At the end of a swinging CT arm, a hollow joint pokes out through the arm's rear cover and needs closing off. It holds a brake, an encoder and moving cables.

All sizes are from the joint's axis and the rear surface of that cover. The cover has a round hole of 182 mm diameter. Brake and encoder are 140 mm across and stand up about 40 mm. The cables bend over them, reaching 52 mm high, and pass the hole at a radius of up to 86 mm. As the arm swings, the machine's front face passes 62 mm away.

Keep out dust, fingers and cleaning fluid. Material near the electrics must be flame retardant. The arm's surface is painted. Thirty a year.

The cables need 52 mm inside and the machine's face allows 62 mm outside, so wall and clearances share 10 mm. A 3 mm wall with 58 mm of total height leaves about 3 mm over the cables and 4 mm to the passing face.

A shallow round cup is an easy thermoforming shape, and at 30 a year a simple form costs far less than an injection mould. Flame-retardant ABS takes the paint.

At its rim the cap is 190 mm outside and 184 mm inside, so its edge stands on the cover just outside the 182 mm hole. It is glued there all round, which seals the joint without flange or screws. The wall leans in by 3° so that the cap leaves its form. The closed end has a 14 mm outer radius: the sheet thins less there than at a sharp corner, and nothing catches on it as the arm swings.

CAD program (FreeCAD, mm):

```python
"""Scan cap."""

from math import radians, tan

import FreeCAD as App
import Part
from FreeCAD import Vector

BOND = 0.1
SWING_BACK = -62
CAP_D = 190
CAP_END = -4
SCAN_CAP_WALL = 3


def cap_skin(wall, bottom):
    height = CAP_END - SWING_BACK - wall
    skin = Part.makeCone(
        CAP_D / 2 - wall - bottom * tan(radians(3)),
        CAP_D / 2 - wall - height * tan(radians(3)),
        height - bottom,
        Vector(0, 0, bottom),
    )
    rim = [e for e in skin.Edges if e.CenterOfMass.z > height - 0.01]
    return skin.makeFillet(14 - wall, rim)


# The sheet that lies between a skin and the same skin one wall further in
cap = cap_skin(0, BOND).cut(cap_skin(SCAN_CAP_WALL, -25))

result = cap
Part.show(result)
```
